- Wires run through a turning tube in a robot's wrist. At the tube's end this part guides them over the edge and holds them, so that they twist inside the tube and not at their plugs.
- Datum: the tube's end face. The tube has a 7.5 mm bore and ends in a collar 12 mm across.
- Wires: at most four AWG26 and one thin twisted pair, with soft PTFE insulation.
- A cable tie up to 2.5 mm wide must hold them 5.5 mm outside the end face, close to the bore's edge.
- The tube turns a full turn each way at up to 180°/s, for years.
- It must stay in the tube without screws or glue.
- Needed: 12,000 a year.

Soft insulation moves a little on this edge with every turn, so the edge must be smooth, round and slippery. Acetal gives that, and moulding makes mouth and tie point in one piece.

A sleeve reaches 4 mm into the tube. It is 0.04 mm over size on the radius, so it holds by its press. Its 0.8 mm wall leaves a 5.9 mm bore for up to six thin wires. A head 1.4 mm thick and 12 mm across stops on the tube's collar, and its mouth is rounded over that whole thickness.

The sleeve's other end, 4 mm inside the tube, is rounded at the bore too, by 0.4 mm. The wires start to twist there and would chafe on a square edge. The end face is 0.54 mm wide inside its outer chamfer, so the round leaves 0.14 mm of it flat.

From the head a tongue stands out, 8.5 mm from the tube's end, 4 mm wide and 2 thick. Its inner face lies 0.2 mm outside the bore, so the wires run straight on to it without a kink. A notch in its back, 3 mm long and 0.6 deep, is centred 5.5 mm out and keeps the tie from slipping off.

The part in CadQuery (millimetres):

```python
"""Small wire bush."""

import math
import cadquery as cq

tube = (3.75, 5)  # radii of the wire tube
TIE_NECK = 4
TIE_SEAT = 3
WIRE_BUSH, WIRE_BUSH_HEAD, WIRE_BUSH_WALL, WIRE_BUSH_PRESS = 4, 1.4, 0.8, 0.04
WIRE_BUSH_ROUND = 0.4  # on the bore's edge inside the tube, where the wires start to twist
TONGUE, TONGUE_THICK, TONGUE_NOTCH, BUSH_TIE = 8.5, 2, 0.6, 5.5  # the bush's tongue and its tie, from the wire tube's end

tongue_face = tube[0] - WIRE_BUSH_WALL + 0.2
bore, outer, head = tube[0] - WIRE_BUSH_WALL, tube[0] + WIRE_BUSH_PRESS, tube[1] + 1

bush = (
    cq.Workplane("XZ")
    .polyline([
        (bore, -WIRE_BUSH_HEAD),
        (head, -WIRE_BUSH_HEAD),
        (head, 0),
        (outer, 0),
        (outer, WIRE_BUSH - 0.3),
        (outer - 0.3, WIRE_BUSH),
        (bore, WIRE_BUSH),
    ])
    .close()
    .revolve(360, (0, 0, 0), (0, 1, 0))
)
bush = bush.faces("<Z").edges(cq.selectors.RadiusNthSelector(0)).fillet(WIRE_BUSH_HEAD)
bush = bush.faces(">Z").edges(cq.selectors.RadiusNthSelector(0)).fillet(WIRE_BUSH_ROUND)

draft = TONGUE * math.tan(math.radians(0.5))
tongue = (
    cq.Workplane("XY", origin=(tongue_face + TONGUE_THICK / 2, 0, -TONGUE))
    .rect(TONGUE_THICK - 2 * draft, TIE_NECK - 2 * draft)
    .workplane(offset=TONGUE)
    .rect(TONGUE_THICK, TIE_NECK)
    .loft()
)
notch = cq.Workplane("XY").box(2 * TONGUE_NOTCH, TIE_NECK, TIE_SEAT).translate((tongue_face + TONGUE_THICK, 0, -BUSH_TIE))

result = bush.union(tongue).cut(notch)
```
